Grip on smooth, dusty indoor floors is what this tyre is for; it carries up to 2.4 N on a small robot driven at 220 rpm free, which should give 0.4 to 0.6 m/s.

Measure from the wheel's middle plane, z away from the robot. The hub has a flange 35 mm across and 1.2 mm thick at z = 0. On each side stand twelve ribs, 4.2 mm wide, reaching almost the same diameter and ending at z = ±4.1 with bevels 1 mm long. The two rows are offset by 15 degrees. The tyre must hold on these without glue, and a child must be able to fit it.

The hub's core, 26.7 mm across, reaches from z = -7.5 to 5.9. The robot's plate ends at z = -10.5 and may come 0.7 mm nearer. Sliding supports reach 20.5 mm below the axle and should hang about 1 mm off the floor. Quantity: 2,000 a year.

The supports need a radius of about 21.5 mm, so the tyre is 43 mm across. At 220 rpm that is 0.50 m/s, inside the band. A width of 19 mm leaves 1 mm to the plate, or 0.3 mm at worst.

Natural rubber grips well and stretches enough to pass the hub. It is compression moulded between two tread plates round a loose core.

The seat copies the hub at 34 mm instead of 35, so the tyre sits about 3 percent stretched. Its pockets key onto the ribs, and a groove takes the flange.

The 30 mm opening clears the hub's 26.7 mm core, but it must stretch by 17 percent to pass the flange. Behind each 2.9 mm sidewall I therefore put a hollow, 1.5 mm wide and 37 mm across. It lets the sidewall fold back, both over the hub and off the core.

Twenty S-shaped grooves, 2.3 mm wide and 1 mm deep, cross the tread and give dust somewhere to go.

The model, in CadQuery:

```python
"""Tyre."""

from math import radians, tan
import cadquery as cq

DRAFT = 0.6  # degrees, on moulded walls
LEAN = tan(radians(DRAFT))
TYRE_D, TYRE_W, TYRE_BORE = 43, 19, 30
TYRE_CROWN, TYRE_SHOULDER_R, TYRE_MOUTH_R = 0.5, 2.3, 0.5
SEAM_W, SEAM_H = 0.5, 0.15  # ridge at the mould's parting
GROOVES, GROOVE_W, GROOVE_DEPTH = 20, 2.3, 1
GROOVE_SWAY, GROOVE_HALF_WAVE = 1.1, 9  # each groove is one full wave across the tread
TYRE_SIDEWALL, TYRE_HOLLOW_W, TYRE_HOLLOW_D = 2.9, 1.5, 37  # a hollow behind each sidewall lets it fold back off the mould's loose core and over the hub
TYRE_STRETCH = 1  # its seat is so much smaller than the hub
RIM_OD = 26.7
HUB_D = 35
RIM_W = 8.2
FLANGE_T = 1.2
RIBS, RIB_W, RIB_L, RIB_R, RIB_BEVEL = 12, 4.2, 6, 1.4, 1  # a row each side of the flange, staggered
SIDES = (1, -1)


def ring_of(body, count, start=0):
    """Copies of a body, evenly spaced about the axis."""
    shape = body.val()
    return cq.Workplane("XY").polarArray(0, start, 360, count).eachpoint(lambda loc: shape.moved(loc))


def hub_rim(outside):
    """The hub's flange with its two rows of ribs, solid to the axis: the shape that the tyre grips."""
    r, ring, z, flange = outside / 2, RIM_OD / 2, RIM_W / 2, FLANGE_T / 2
    lean = z * LEAN
    rib = (
        cq.Workplane("XY", origin=(r - 2 * lean - RIB_L / 2, 0, flange))
        .placeSketch(cq.Sketch().rect(RIB_L, RIB_W).vertices().fillet(RIB_R))
        .extrude(z - flange, taper=DRAFT)
    )
    rim = (  # ring and flange
        cq.Workplane("XZ")
        .polyline([(0, -z), (ring, -z), (ring + lean, -flange), (r, -flange), (r - lean / 2, flange), (ring + lean, flange), (ring, z), (0, z)])
        .close()
        .revolve(360, (0, 0, 0), (0, 1, 0))
        .union(ring_of(rib, RIBS, 180 / RIBS))
        .union(ring_of(rib.mirror("XY"), RIBS))
    )
    for side in SIDES:  # bevels that lead the tyre on
        bevel = (
            cq.Workplane("XZ")
            .polyline([(TYRE_BORE / 2, side * z), (r, side * (z - RIB_BEVEL)), (r, side * z)])
            .close()
            .revolve(360, (0, 0, 0), (0, 1, 0))
        )
        rim = rim.cut(bevel)
    return rim


def tyre_round(sunk):
    """The tyre's outer form, solid to the axis, with its crown sunk by so much."""
    r, z = TYRE_D / 2 - SEAM_H - sunk, TYRE_W / 2 + sunk / 2
    edges = [cq.Edge.makeLine(cq.Vector(0, z, 0), cq.Vector(0, -z, 0))]
    for side in SIDES:
        seam = cq.Vector(r, side * SEAM_W / 2, 0)
        shoulder = cq.Vector(r - TYRE_CROWN, side * z, 0)
        edges += [
            cq.Edge.makeLine(cq.Vector(r + SEAM_H, 0, 0), seam),
            cq.Edge.makeTangentArc(seam, cq.Vector(0, side, 0), shoulder),
            cq.Edge.makeLine(shoulder, cq.Vector(0, side * z, 0)),
        ]
    section = cq.Sketch().face(edges).vertices("(>Y or <Y) and (not <X)").fillet(TYRE_SHOULDER_R)
    return cq.Workplane("XZ").placeSketch(section).revolve(360, (0, 0, 0), (0, 1, 0))


def tread_groove():
    """One S-shaped groove, on the +x side of the tyre."""
    edges, ends = [], {}
    for edge in SIDES:
        for side in SIDES:
            y = edge * GROOVE_W / 2
            bow = cq.Edge.makeThreePointArc(
                cq.Vector(y, 0, 0),
                cq.Vector(y + side * GROOVE_SWAY, side * GROOVE_HALF_WAVE / 2, 0),
                cq.Vector(y, side * GROOVE_HALF_WAVE, 0),
            )
            ends[edge, side] = bow.endPoint() + bow.tangentAt(1) * TYRE_SHOULDER_R
            edges += [bow, cq.Edge.makeLine(bow.endPoint(), ends[edge, side])]
    for side in SIDES:
        edges.append(cq.Edge.makeLine(ends[1, side], ends[-1, side]))
    return (
        cq.Workplane("YZ")
        .workplane(offset=TYRE_D / 2 + GROOVE_DEPTH)
        .placeSketch(cq.Sketch().face(edges))
        .extrude(-(TYRE_D - TYRE_BORE) / 2)
        .cut(tyre_round(GROOVE_DEPTH))
    )


carcass, groove, seat = tyre_round(0), tread_groove(), hub_rim(HUB_D - TYRE_STRETCH)

hollows = (  # hollows behind the sidewalls
    cq.Workplane("XZ")
    .placeSketch(
        cq.Sketch()
        .push([(TYRE_BORE / 2, side * (TYRE_W / 2 - TYRE_SIDEWALL - TYRE_HOLLOW_W / 2)) for side in SIDES])
        .rect(TYRE_HOLLOW_D - TYRE_BORE, TYRE_HOLLOW_W)
        .reset()
        .vertices()
        .fillet(TYRE_MOUTH_R)
    )
    .revolve(360, (0, 0, 0), (0, 1, 0))
)

tyre = (
    carcass
    .cut(cq.Workplane("XY").circle(TYRE_BORE / 2).extrude(TYRE_W, both=True))
    .edges("%CIRCLE")
    .filter(lambda e: abs(e.radius() - TYRE_BORE / 2) < 0.01)
    .fillet(TYRE_MOUTH_R)
    .cut(ring_of(groove, GROOVES))
    .cut(hollows)
    .cut(seat)  # pockets that key it to the hub's ribs, and a groove for its flange
)

result = tyre
```
